We need the catch that keeps a mouth gag open, 3,000 a year. It sits in a 2.6 mm slot through the lower handle and turns on a 2 mm pin, 31.2 mm behind the hinge axis and 5.2 mm outward of it.

Its nose drops into a toothed arc centred on the hinge, 27.6 mm in radius and 2 mm thick, at 21° outward. The gaps are 0.63 mm deep, with flanks 12° and 52° off the radius. The 12° flank pushes with up to 330 N, and that push must never throw the nose out.

A leaf spring crosses the slot on the inner side. It must be held 2.5 mm outward of the hinge, 35.7 mm back, where it presses with 18 N. A gloved finger outside the handle, whose outer face is about 8 mm outward, frees the catch with at most 15 N once the flank is unloaded. The slot ends 37 mm back at that face. It is steamed at 134 °C.

The flank's push passes about 2 mm to one side of the pin, on the side that turns the nose inward, so load tightens the catch. The nose is a chisel whose lower face lies flat on the 12° flank, with a 0.15 mm tip radius to enter the gap.

The blade is 2.4 mm thick, guided by the slot with 0.1 mm a side, and its eye is 2.1 mm. The heel is rounded at 1.2 mm and lifts the spring 4.5 mm behind the pin. From there the back edge slopes forward, to clear the end of the slot.

The finger gets an oval paddle 17.5 mm long and 7.6 mm wide, slanted 45° outward and rearward. Its tip is 27 mm from the pin, so even a doubled spring force needs only 36 × 4.5/27 = 6 N there. The knee meets the handle and ends the travel.

Wide paddle and thin blade suit a drop forging in 420 stainless. Forging alone cannot hold the slot's 0.1 mm a side, so the blade's two sides are first straddle-milled to 2.4 mm. The nose, heel, knee and eye are milled in one set-up, then the piece is hardened to 48 HRC.

The part in CadQuery (millimetres):

```python
"""Pawl."""

from math import cos, radians, sin
import cadquery as cq

SEAT_X = 56.5
SEAT_Z = 2.3
SEAT_SLOPE = 3
RACK_R = 27.6
STEEP_FLANK = 12
SLOPING_FLANK = 52
TOOTH_DEPTH = 0.75
PAWL_THICK, PAWL_PIN_AT, EYE_BORE = 2.4, (31.2, -5.2), 2.1
NOSE_ANGLE, NOSE_R, NOSE_LENGTH, NOSE_RELIEF = -21, 0.15, 2.6, 3  # a chisel that the bite draws into its gap
BACKLASH = 0.12  # with no bite on it, the nose lies this far up the sloping flank
HEEL_X, HEEL_R = 35.7, 1.2  # where the spring bears
BLADE_FRONT, BLADE_BACK, BLADE_BOTTOM = (28.7, -2.9, 1.8), [(33.5, -9.6, 1.6), (39, -9.6, 2)], (38.3, -12.2, 6)
KNEE, PADDLE_ANGLE = (39, -11), 45
PADDLE_THICK, PADDLE_CROWN, PADDLE_EDGE_R = 1.9, 28, 0.5
PADDLE_OUTLINE = [(0, 1.1), (4, 2.7), (11.5, 3.8), (16.3, 2.5), (17.5, 0)]  # along it, half width
SPRING_FLAT = 4.5
SEAT = cq.Location((SEAT_X, 0, -SEAT_Z), (0, -SEAT_SLOPE, 0))  # on the pawl arm, under the leaf spring
HEEL_Z = (SEAT * cq.Location((-SPRING_FLAT, 0, 0))).toTuple()[0][2]  # the lifted leaf lies level


def polar(radius, angle):
    return cq.Vector(radius * cos(radians(angle)), radius * sin(radians(angle)))


def side_plane(width):
    """Workplane of a side view that is extruded by width, evenly about the arm's middle."""
    return cq.Workplane("XZ", origin=(0, width / 2, 0))


def pawl_outline():
    """Side view of the pawl's blade before its eye is cut: nose, heel and the root of the paddle. The nose's lower face lies flat on a steep flank."""
    steep, sloping = NOSE_ANGLE - STEEP_FLANK, NOSE_ANGLE + SLOPING_FLANK
    tip = polar(RACK_R - TOOTH_DEPTH, NOSE_ANGLE) + polar(BACKLASH, sloping)
    over, under = tip + polar(NOSE_LENGTH + 0.6, sloping - NOSE_RELIEF), tip + polar(NOSE_LENGTH, steep)
    root = [cq.Vector(*KNEE) + polar(5, -PADDLE_ANGLE) + polar(side * 0.4 * PADDLE_THICK, 90 - PADDLE_ANGLE) for side in (1, -1)]
    corners = [(tip.x, tip.y, NOSE_R), (over.x, over.y, 1.6), BLADE_FRONT, (HEEL_X + 1.8 * HEEL_R, HEEL_Z + 0.11, HEEL_R), *BLADE_BACK,
               *[(p.x, p.y, 0) for p in root], BLADE_BOTTOM, (under.x, under.y, 2)]
    points = [c[:2] for c in reversed(corners)]
    outline = cq.Sketch().polygon([*points, points[0]])
    for x, z, radius in corners:
        if radius:
            outline = outline.reset().vertices(cq.selectors.NearestToPointSelector((x, z, 0))).fillet(radius)
    return outline.reset()


def paddle():
    """The oval finger plate, crowned on both faces."""
    along = (cos(radians(PADDLE_ANGLE)), 0, -sin(radians(PADDLE_ANGLE)))
    normal = (sin(radians(PADDLE_ANGLE)), 0, cos(radians(PADDLE_ANGLE)))
    origin = (KNEE[0], 0, KNEE[1])
    rim = PADDLE_OUTLINE + [(u, -v) for u, v in PADDLE_OUTLINE[-2::-1]]
    plate = (
        cq.Workplane(cq.Plane(origin, along, normal))
        .workplane(offset=-PADDLE_THICK)
        .moveTo(*rim[0])
        .spline(rim[1:], includeCurrent=True)
        .close()
        .extrude(2 * PADDLE_THICK)
    )
    for side in (1, -1):
        crown = (
            cq.Workplane(cq.Plane(origin, (0, 1, 0), along))
            .workplane(offset=-25)
            .moveTo(0, side * (PADDLE_CROWN - PADDLE_THICK / 2))
            .circle(PADDLE_CROWN)
            .extrude(50)
        )
        plate = plate.intersect(crown)
    return plate.edges("%BSPLINE").fillet(PADDLE_EDGE_R)


blade = (
    side_plane(PAWL_THICK)
    .placeSketch(pawl_outline().push([PAWL_PIN_AT]).circle(EYE_BORE / 2, mode="s").reset())
    .extrude(PAWL_THICK)
)

result = paddle().union(blade)
```
